- Purpose: a post that holds the locking-pin cylinder of an indexing table and closes its lower end. Datum: deck surface, on the pin's axis.
- Deck: recess 90 mm across, 4 mm deep, with a 26 mm hole through the 40 mm deck.
- Cylinder: 129.9 mm outside, its flat end at 207 mm. Its seal needs a smooth face out to 71 mm diameter. Four M8 screws on a 100 mm circle hold it, and reach 16 mm below its flat end. Air at 0.5 MPa.
- Pin: moves 30 mm, down until its 36 mm foot lands on the post. A flag with an 18 mm head, 12 mm long, hangs from it on a 12 mm stem, locked under the foot by a nut 21 mm across its corners. The head spans 115 to 127 mm with the pin up, and 85 to 97 mm with it down.
- Three pressure-tight air sensors, M12, sealed in their threads, reach 34 mm and see steel within 3 mm. They must see the head only with the pin up.
- Load: 7.4 kN sideways on the pin, 328 mm above the deck.
- Room: radius 78 mm, sensors apart.
- Quantity: 10 a year.

The side load sets the stem. At the deck it bends with 7.4 kN × 328 mm = 2.43 kN m, which is 34 MPa in an 89.9 mm round. Cast iron carries that, and continuously cast bar can be turned without a pattern. One M24 thread, 50 mm deep in the foot, holds the post down. To keep the foot from tipping about its edge, the bolt must be tightened beyond 2.43 kN m / 45 mm = 54 kN.

The top flares to 144 mm, with a 3 mm deep recess that centres the cylinder. Four M8 threads on a 100 mm circle lie outside its seal.

A 25 mm well, 127 mm deep, takes the flag and leaves 5 mm under it. Three M12 holes enter the well at 127 mm, level with the upper edge of the raised head, so half of each tip faces it. The sensor tips then stand 2 mm from the flag's head but 5 mm from its stem. In a plain well, though, the iron wall would meet the edges of the tips, inside their 3 mm range, and could make them signal a locked table with the pin down. So the well has a recess turned in it at the tips, 34 mm across, from 116 to 138 mm, which keeps the iron more than 4 mm from them. They should then switch only with the pin up; that needs a test.

The model, in FreeCAD:

```python
"""Lock stand. The lock pin's flag screw hangs in its well; the screw's head stands before the three sensors only when the pin is home. z = 0 at the floor of the deck's recess, 4 mm below the deck's surface."""

import math
import FreeCAD as App
import Part
from FreeCAD import Vector

THREADS = {8: (1.25, 6.8), 24: (3, 21)}
SEAT = 4  # depth of the recesses that locate posts
RUN = 0.1
BASE_TOP = 180
SECTOR_Z = 290
SECTOR_T = 50
ARM_T = 50
PIN_STROKE = 30
PIN_BARREL_D = 130
PIN_BOLT_R = 50
PIN_Z = SECTOR_Z + SECTOR_T + ARM_T - 3
LOCK_TAIL = 110
LOCK_SENSOR_ANGLES = (180, -90, 0)
PROBE_REACH = 34
LOCK_RECESS_D, LOCK_RECESS_H = 34, 22  # keeps the well's own iron out of the sensors' range
ANVIL_D = 90
Z = Vector(0, 0, 1)


def polar(r, angle):
    return r * math.cos(math.radians(angle)), r * math.sin(math.radians(angle))


def circle(r, count, first=0):
    return [polar(r, first + 360 * k / count) for k in range(count)]


def section(*points):
    """Half the section of a round piece, as (radius, z)."""
    corners = [Vector(x, 0, z) for x, z in points]
    return Part.Face(Part.makePolygon(corners + corners[:1]))


def hole(solid, places, d, depth, way=Z):
    """Holes that open at places, on a face that looks along way."""
    for place in places:
        solid = solid.cut(Part.makeCylinder(d / 2, depth, Vector(*place), -way))
    return solid


def tapped(solid, places, d, depth, way=Z):
    pitch, core = THREADS[d]
    solid = hole(solid, places, d, depth, way)
    return hole(solid, places, core, depth + 2 * pitch, way)


def level(points, z):
    return [(x, y, z) for x, y in points]


top, r = PIN_Z - BASE_TOP + SEAT, (ANVIL_D - RUN) / 2
edge = 0.8  # lead-in chamfers
stand = section(
    (0, 0), (r - edge, 0), (r, edge),
    (r, top - 60), (72, top - 30),
    (72, top + 3 - edge), (72 - edge, top + 3),
    (PIN_BARREL_D / 2 + edge, top + 3), (PIN_BARREL_D / 2, top + 3 - edge),
    (PIN_BARREL_D / 2, top), (0, top),
).revolve(Vector(0, 0, 0), Z, 360)
stand = tapped(stand, [(0, 0, 0)], 24, 50, -Z)
stand = tapped(stand, level(circle(PIN_BOLT_R, 4, 45), top), 8, 20)
stand = hole(stand, [(0, 0, top)], 25, LOCK_TAIL + 17)
stand = hole(stand, [(0, 0, top + PIN_STROKE - LOCK_TAIL + LOCK_RECESS_H / 2)], LOCK_RECESS_D, LOCK_RECESS_H)  # turned inside the well, at the sensors' tips
clear = 5  # the sensors' drills start outside the round face
for angle in LOCK_SENSOR_ANGLES:
    start = (*polar(r + clear, angle), top + PIN_STROKE - LOCK_TAIL)
    stand = hole(stand, [start], 12, PROBE_REACH + 1 + clear, Vector(*polar(1, angle), 0))

result = stand
Part.show(result)
```
